Design the shaft that takes a window gearbox's 10 N m stall torque to a toothed sector. Heights are from the gearbox's seat, up positive.

- Sector: module 2, 20°, 120 teeth to the circle, shifted -0.5, centre 129 mm away, teeth from -6.5 to -2.5. The ratio should be about 13 to 1.
- Lower support: 7.15 mm hole in a steel bracket, -9.4 to -7.4.
- Upper support: sintered bush, 10 mm bore, -1 to 11, with a 10 x 1.5 mm O-ring just above.
- Drive: a 2 mm disc at 15.2 to 17.2 with a 7.2 mm square hole, kept on by a 0.7 mm clip for a 6 mm groove.
- The cover is at 23. The shaft enters from below.
- The lower end is open to damp and grease. 200,000 a year, 20,000 stalls each.

Shaft and pinion are one piece. A separate pinion would have only 2.5 mm of metal between a 10 mm bore and its tooth roots. The blank is cold-headed from 16MnCr5, the teeth are hobbed, and the piece is case-hardened and ground.

Nine teeth give 13.3 to 1. They would be undercut at 20°, so they are shifted by +0.5 module. The toothed part runs from -7 to -1.2 and covers the sector's full face. A 7 mm pilot below it and a 9.97 mm journal above support the tooth load from both sides.

The 7 mm square drives the disc; 10 N m shears it at about 140 MPa. Its corners are turned down to 9 mm across, so they pass through the 10 mm O-ring, and a cone 1.5 mm long then opens the ring onto the journal. The clip's groove is above the disc, where no torque passes.

CAD program (FreeCAD, mm):

```python
"""Output shaft."""

import FreeCAD as App
import Part
from FreeCAD import Vector
from math import acos, cos, degrees, pi, radians, sin, tan

MODULE = 2
PINION_TEETH, SHIFT, BACKLASH = 9, 0.5, 0.2
PINION_TIP_R, PINION_Z = 11.7, (-7, -1.2)
BRACKET_T = 2
BRACKET_Z = PINION_Z[0] - 0.4
PILOT_D = 7
JOURNAL_PLAY = 0.03
SHAFT_D, SQUARE, DISC_Z, DISC_T, GROOVE_D, CLIP_T, SHAFT_TOP = 10, 7, 15.2, 2, 6, 0.7, 20
JOURNAL_R, CORNER_R, LEAD_IN = (SHAFT_D - JOURNAL_PLAY) / 2, 4.5, 1.5  # the square's corners pass the O-ring, and a cone opens it
CLIP_Z, SHAFT_END = DISC_Z + DISC_T + 0.25, BRACKET_Z - BRACKET_T - 0.3
SHAFT_HEAD = [(0, SHAFT_END), (PILOT_D / 2, SHAFT_END), (PILOT_D / 2, PINION_Z[0]), (PINION_TIP_R, PINION_Z[0]), (PINION_TIP_R, PINION_Z[1])]


def polar(radius, angle):
    return radius * cos(radians(angle)), radius * sin(radians(angle))


def tooth_gap(module, teeth, shift, backlash, top, low, high):
    """Involute gap of 20 degrees with a round root, out to the radius top; it lies on the x axis."""
    pitch, angle = module * teeth / 2, radians(20)
    base, root = pitch * cos(angle), pitch + module * (shift - 1.25)
    flank, start = [], root + module / 4
    for r in (start + (top - start) * k / 4 for k in range(5)):
        roll = acos(min(base / r, 1))
        x, y = polar(r, degrees((pi / 2 - 2 * shift * tan(angle) + backlash / module) / teeth + tan(roll) - roll - tan(angle) + angle))
        flank.append(Vector(x, y, low))
    other = [Vector(p.x, -p.y, low) for p in flank]
    tip = Vector(top + 1, 0, low)
    curves = [
        Part.Arc(flank[0], flank[1], flank[2]),
        Part.Arc(flank[2], flank[3], flank[4]),
        Part.LineSegment(flank[4], tip),
        Part.LineSegment(tip, other[4]),
        Part.Arc(other[4], other[3], other[2]),
        Part.Arc(other[2], other[1], other[0]),
        Part.Arc(other[0], Vector(root, 0, low), flank[0]),
    ]
    wire = Part.Wire([c.toShape() for c in curves])
    return Part.Face(wire).extrude(Vector(0, 0, high - low))


groove_top, square_top = CLIP_Z + CLIP_T + 0.05, CLIP_Z - 0.05
outline = [*SHAFT_HEAD, (JOURNAL_R, PINION_Z[1]), (JOURNAL_R, DISC_Z - LEAD_IN), (CORNER_R, DISC_Z), (CORNER_R, square_top), (SQUARE / 2, square_top),
           (SQUARE / 2, CLIP_Z), (GROOVE_D / 2, CLIP_Z), (GROOVE_D / 2, groove_top), (SQUARE / 2, groove_top), (SQUARE / 2, SHAFT_TOP), (0, SHAFT_TOP)]
profile = Part.makePolygon([Vector(x, 0, z) for x, z in [*outline, outline[0]]])
shaft = Part.Face(profile).revolve(Vector(0, 0, 0), Vector(0, 0, 1), 360)

# both ends of the shaft and both roots at the pinion are rounded
rounded_z = (SHAFT_END, *PINION_Z, SHAFT_TOP)
rounded = [
    e for e in shaft.Edges
    if isinstance(e.Curve, Part.Circle)
    and e.Curve.Radius < SHAFT_D / 2
    and any(abs(e.Curve.Center.z - z) < 0.01 for z in rounded_z)
]
shaft = shaft.makeFillet(0.5, rounded)

gap = tooth_gap(MODULE, PINION_TEETH, SHIFT, BACKLASH, PINION_TIP_R + 0.1, *PINION_Z)
for k in range(PINION_TEETH):
    shaft = shaft.cut(gap.rotated(Vector(0, 0, 0), Vector(0, 0, 1), k * 360 / PINION_TEETH))

square = Part.makeBox(SQUARE, SQUARE, square_top - DISC_Z, Vector(-SQUARE / 2, -SQUARE / 2, DISC_Z))
around_square = Part.makeCylinder(SHAFT_D, square_top - DISC_Z, Vector(0, 0, DISC_Z)).cut(square)

result = shaft.cut(around_square)
Part.show(result)
```
